The housing carries a steered wheel's upright spindle and the gearmotor that turns it. Heights are from the underside of a 6.35 mm floor plate, up positive.

- Plate: hole 82.5 mm, four M6 threads on a 102 mm circle, screwed from below.
- Lower bearing 32007: cup 62 mm across, from -6.65 to +7.35. The maker asks for a 55 mm shoulder and free room over the cage.
- Seal 62 × 42 × 7 below it, its lower face at -18.65.
- Upper bearing 32005: cup 47 mm, from +25.35 to +36.85, shoulder 41 mm.
- Lock nut, 38 mm across, up to +47.35.
- Gearmotor: face at +58.35, pilot 50 mm, four M5 screws on 70 mm.
- The spindle's flange turns below -20.8.

The tyre pushes sideways with 470 N at the floor, 324 mm down. Steering torque peaks at 50 N m. It gets wet and warm. 240 a year.

The cups' centres are 31 mm apart, so 470 N at the floor puts at most 470 × 324 / 31 = 4.9 kN on the upper one. Both cups need firm seats on one axis with the gearmotor's pilot. That makes it a turned part, worked from both ends.

I choose 6061-T6 for its weight. It grows more than steel when warm, so both seats are bored 0.05 mm under the cups' size to stay tight. Between them stand the 55 and 41 mm shoulders, with 4.5 mm of relief over the lower cage, where a puller can also grip.

A flange 120 mm across and 10 thick bears on the plate from below, so the wheel's load presses it home. The 82 mm body passes the plate's hole. Around the lower cup at least 10 mm of wall remains, and 7 mm around the seal. The housing ends at -19.15, clear of the spindle's flange by 1.6 mm. The M5 threads are 14 mm deep; at 50 N m each screw takes 360 N.

The model, in CadQuery:

```python
"""Steering housing. z = 0 is the ground under the tyre; the floor plate's underside is at z = 323.65."""

import math
import cadquery as cq

PITCH = {2: 0.4, 2.5: 0.45, 3: 0.5, 4: 0.7, 5: 0.8, 6: 1, 8: 1.25, 10: 1.5}
CLEAR = {2: 2.4, 2.5: 2.9, 3: 3.4, 4: 4.5, 5: 5.5, 6: 6.6, 8: 9}
TAPER_BEARINGS = {"32007": (35, 62, 18, 14), "32005": (25, 47, 15, 11.5)}  # ISO 355: bore, outside, width, width of the cup
LEAD = 0.5  # lead-in chamfer
PILOT = 0.04  # play of the gearmotor's pilot in its bore
FLOOR_Z = 330
CHASSIS_T = 6.35
UNDER_FLOOR = FLOOR_Z - CHASSIS_T
STEER_D, STEER_FLANGE, STEER_FLANGE_T, STEER_PCD, STEER_Z, STEER_TOP = 82, 120, 10, 102, 304.5, 382
LOWER_BEARING_Z = 313
UPPER_BEARING_Z = 349
CUP_TIGHT = 0.05
CUP_SHOULDERS, CAGE_ROOM = (55, 41), 4.5  # the catalogue's abutments for the lower and the upper cup; room over the lower bearing's cage, where a puller also grips
GEARBOX_PCD = 70
GEARBOX_PILOT = 50


def circle_of(pcd, z, count=4, start=45):
    """Places on a pitch circle at height z."""
    return cq.Workplane("XY", origin=(0, 0, z)).polarArray(pcd / 2, start, 360, count)


def half_section(*points):
    """The half section of a turned piece from (diameter, z) corners; a third number chamfers that corner."""
    flat, outline = [cq.Vector(p[0] / 2, p[1]) for p in points], []
    for k, p in enumerate(points):
        if len(p) > 2:
            outline += [flat[k] + (flat[(k + step) % len(flat)] - flat[k]).normalized() * p[2] for step in (-1, 1)]
        else:
            outline.append(flat[k])
    return cq.Workplane("XZ").polyline(outline).close()


def drill(places, d, depth):
    """A hole down from each place, as a tool to cut with."""
    return places.circle(d / 2).extrude(-depth)


def tap(places, m, depth):
    """A blind thread, with the tap drill's run-out below it."""
    core = math.floor((m - PITCH[m]) * 10 + 0.6) / 10
    return drill(places, m, depth).union(drill(places, core, depth + 2 * PITCH[m]))


NUT_Z = UPPER_BEARING_Z + TAPER_BEARINGS["32005"][2]

(_, lower, lower_w, _), (_, upper, _, _), flange = TAPER_BEARINGS["32007"], TAPER_BEARINGS["32005"], UNDER_FLOOR - STEER_FLANGE_T
(wide, narrow), shoulder = CUP_SHOULDERS, LOWER_BEARING_Z + lower_w
housing = (
    half_section(
        (lower - CUP_TIGHT, STEER_Z, LEAD), (lower + 14, STEER_Z, 1), (lower + 14, flange), (STEER_FLANGE, flange, LEAD), (STEER_FLANGE, UNDER_FLOOR, LEAD), (STEER_D, UNDER_FLOOR), (STEER_D, STEER_TOP, 1),
        (GEARBOX_PILOT + PILOT, STEER_TOP, LEAD), (GEARBOX_PILOT + PILOT, NUT_Z + 2), (upper - CUP_TIGHT, NUT_Z + 2, LEAD), (upper - CUP_TIGHT, UPPER_BEARING_Z), (narrow, UPPER_BEARING_Z),
        (narrow, shoulder + CAGE_ROOM + (wide - narrow) / 2), (wide, shoulder + CAGE_ROOM), (wide, shoulder), (lower - CUP_TIGHT, shoulder))
    .revolve(360, (0, 0, 0), (0, 1, 0))
    .cut(drill(circle_of(STEER_PCD, UNDER_FLOOR), CLEAR[6], STEER_FLANGE_T))
    .cut(tap(circle_of(GEARBOX_PCD, STEER_TOP), 5, 14))
)

result = housing
```
